This upright stands beside the battery in a robot's base and holds up the deck. Datum: the robot's centre line and the base plate's top; x to the left, y rearward, z up.

- Base plate: M5 threads at x 114, y -110, 10 and 110. The wheel bay starts at x 125. A motor lead's 10 mm grommet sits at (114, -55).
- Plate above, underside at z 175: M6 screws come down at x 80, y -80 and 75, each with 100 N.
- Battery and strap reach x 88.
- Electronics shelf: lies against the inner side at x 98; M4 screws at y -105 and -25, a stud at y 112, all at z 119.
- Control board, outside from x 100: M3 standoffs, 120 x 70, centred on y 58, z 102.
- Cable grommets at z 150: 16 round at y -55, 76 x 20 at y 34.
- The battery needs air. 800 a year.

The two ends need flanges on opposite sides. The base plate's screws lie outside the wall and the deck's screws inside it, above the battery. A Z folded from one sheet gives both, with no welding.

I use 2 mm steel, which takes clinch nuts and standoffs. A deck screw's 100 N acts 19 mm from the wall's middle: spread over 40 mm of flange, 1,900 / 26.7 = 71 MPa.

The wall is 250 long, so its feet at y ±110 have 15 mm of sheet beyond them. The foot stops at x 124, short of the wheel bay, and is notched round the motor lead's grommet.

The laser cuts every hole in the flat, including the cable ways and two 56 x 26 slots low down that let air reach the battery. Zinc plating follows folding. At 800 a year this needs no press tool.

The part in CadQuery (millimetres):

```python
"""Left wall. Here z counts from the ground, 106 below the base plate's top."""

import cadquery as cq

SIDES = (1, -1)
CLEAR = {3: 3.4, 4: 4.5, 5: 5.5, 6: 6.6}  # ISO 273 clearance holes
CLINCH = {3: 4.2, 4: 5.4, 5: 6.4, 6: 8.7}  # holes for self-clinching nuts and standoffs
CASTOR_H = 100
BASE_T = 6
FLOOR_Z = CASTOR_H + BASE_T
SLOT_Z = 284
PLATE_T = 3
FRAME_TOP = SLOT_Z - PLATE_T
SHEET = 2
WALL_X, WALL_L, WALL_FOOT, WALL_FLANGE = 100, 250, 124, 60
WALL_SCREW_X, WALL_SCREWS = 114, (-110, 10, 110)
MOTOR_LEAD_Y, WALL_PORT_Z, WALL_SLOT_Y, WALL_SLOT, PORT_HOLE, LEAD_HOLE = -55, 256, 34, (76, 20), 16, 10
SHELF_SCREW_Z = 225
SHELF_SCREWS = (-105, -25)
SHELF_STUD_Y, SHELF_STUD = 112, (4, 8)  # the shelf's far end slides on to a stud in each wall
POSTS = [(s * 80, y) for y in (-80, 75) for s in SIDES]
CONTROL_AT = (58, 208)
CONTROL_HOLES = (120, 70)

WALL_FEET = [(s * WALL_SCREW_X, y) for s in SIDES for y in WALL_SCREWS]


def holes(plane, length, *groups):
    """Round cutters, from (diameter, places) pairs."""
    cutters = cq.Workplane(plane)
    for d, places in groups:
        cutters = cutters.add(cq.Workplane(plane).pushPoints(places).circle(d / 2).extrude(length))
    return cutters.combine()


def bend(x, z):
    """Selects the edge along y at that corner of the section."""
    return cq.selectors.NearestToPointSelector((x, 0, z))


inner = WALL_X - SHEET

# sheet bent with an inside radius of one thickness
wall = (
    cq.Workplane("XZ")
    .polyline([
        (WALL_FOOT, FLOOR_Z),
        (inner, FLOOR_Z),
        (inner, FRAME_TOP - SHEET),
        (WALL_FLANGE, FRAME_TOP - SHEET),
        (WALL_FLANGE, FRAME_TOP),
        (WALL_X, FRAME_TOP),
        (WALL_X, FLOOR_Z + SHEET),
        (WALL_FOOT, FLOOR_Z + SHEET),
    ])
    .close()
    .extrude(WALL_L / 2, both=True)
)
wall = wall.edges(bend(inner, FRAME_TOP - SHEET) + bend(WALL_X, FLOOR_Z + SHEET)).fillet(SHEET)
wall = wall.edges(bend(inner, FLOOR_Z) + bend(WALL_X, FRAME_TOP)).fillet(2 * SHEET)

wall = wall.cut(
    cq.Workplane("YZ", origin=(0, *CONTROL_AT))
    .rarray(*CONTROL_HOLES, 2, 2)
    .circle(CLINCH[3] / 2)
    .extrude(150)
)
wall = wall.cut(holes(
    "YZ", 150,
    (CLEAR[4], [(y, SHELF_SCREW_Z) for y in SHELF_SCREWS]),
    (SHELF_STUD[0], [(SHELF_STUD_Y, SHELF_SCREW_Z)]),
    (PORT_HOLE, [(MOTOR_LEAD_Y, WALL_PORT_Z)]),
))

# cable way
wall = wall.cut(cq.Workplane("YZ").center(WALL_SLOT_Y, WALL_PORT_Z).slot2D(*WALL_SLOT).extrude(150))
# air for the battery
wall = wall.cut(
    cq.Workplane("YZ")
    .pushPoints([(0, FLOOR_Z + 34), (80, FLOOR_Z + 34)])
    .slot2D(56, 26)
    .extrude(150)
)
# round the motor lead's grommet
wall = wall.cut(
    cq.Workplane("XY", origin=(WALL_FOOT, MOTOR_LEAD_Y, FLOOR_Z))
    .slot2D(2 * (WALL_FOOT - WALL_SCREW_X) + LEAD_HOLE + 5, LEAD_HOLE + 5)
    .extrude(SHEET)
)
wall = wall.cut(holes("XY", FRAME_TOP, (CLEAR[5], WALL_FEET), (CLINCH[6], POSTS)))

result = wall
```
